Near its rear end a conveyor's side rail, a folded channel open outwards, carries the drive drum's bearing and needs stiffening, 40 places a year. Inside, the channel is 163 mm high and 64 mm deep from web to flange edge, with folds of 8 mm inside radius. The bearing's centre is 70 mm behind the stiffened plane and 19 mm outside the web's outer face; it pulls with up to 9 kN, mostly along the rail. A shaft slot 44 mm high splits the web from the rail's end to 48 mm behind the plane. A 12 mm conduit crosses the plane at about 30 degrees, its centre 23 mm from the web and 16 mm above the lower flange.

The bearing pulls 19 mm off the web, 9 × 19 = 171 N m, and the slot has already parted the rail's end into an upper and a lower half. The flanges could lean and the web could bow. A plate across the channel, just ahead of the slot, ties web and flanges together.

It is laser cut from 6 mm S235 and measures 64 × 162 mm, so it can be welded along three edges and ends flush with the flanges. It is loaded in its own plane, where even thin plate is stiff. At the channel's full 163 mm it would have no play between the flanges, and a rail folded 0.5 mm tight would not let it in. So it is 1 mm lower than the channel. It stands on the lower flange, and the weld fills the gap under the upper one.

An 8 mm chamfer clears the upper fold. The notch at the lower one is 34 mm wide and 24 high, wider than the conduit alone would need, because the conduit crosses at a slant. About 2 mm stays free beside and above it.

The model, in build123d:

```python
"""Rail rib."""

from build123d import *

WIDTH = 1300
FRAME_Z, BEAM_H = 380, 100
DECK_T = 6
DECK_Z = FRAME_Z + BEAM_H + DECK_T
RAIL_Y = 580
RAIL_H = 175
RAIL_T = 6
RAIL_R = 8
DRUM_Z = 587
RIB_NOTCH = (34, 24)
RIB_PLAY = 1  # under the upper flange, for a rail folded tight; the weld fills it
TAKE_UP_Y = 617
RAIL_TOP, WEB_Y = DECK_Z + RAIL_H, RAIL_Y + RAIL_T
CUT = Mode.SUBTRACT


def panel(x0, x1, y0, y1, radius=0, mode=Mode.ADD):
    with Locations(((x0 + x1) / 2, (y0 + y1) / 2)):
        if radius:
            RectangleRounded(abs(x1 - x0), abs(y1 - y0), radius, mode=mode)
        else:
            Rectangle(abs(x1 - x0), abs(y1 - y0), mode=mode)


def channel_plate(notch):
    """A plate across the rail's channel, seen along the rail: x runs outward and y up, from a point 31 outside the web's outer face and 95 above the lower flange."""
    web, bottom, top = WEB_Y - TAKE_UP_Y, DECK_Z + RAIL_T - DRUM_Z, RAIL_TOP - RAIL_T - DRUM_Z - RIB_PLAY
    with BuildSketch() as s:
        panel(web, WIDTH / 2 - TAKE_UP_Y, bottom, top)
        chamfer(s.vertices().group_by(Axis.Y)[-1].sort_by(Axis.X)[0], RAIL_R)
        panel(web, web + notch[0], bottom, bottom + notch[1], mode=CUT)  # way for the conduit
    return s.sketch


with BuildPart() as p:
    extrude(channel_plate(RIB_NOTCH), RAIL_T)

result = p.part
```
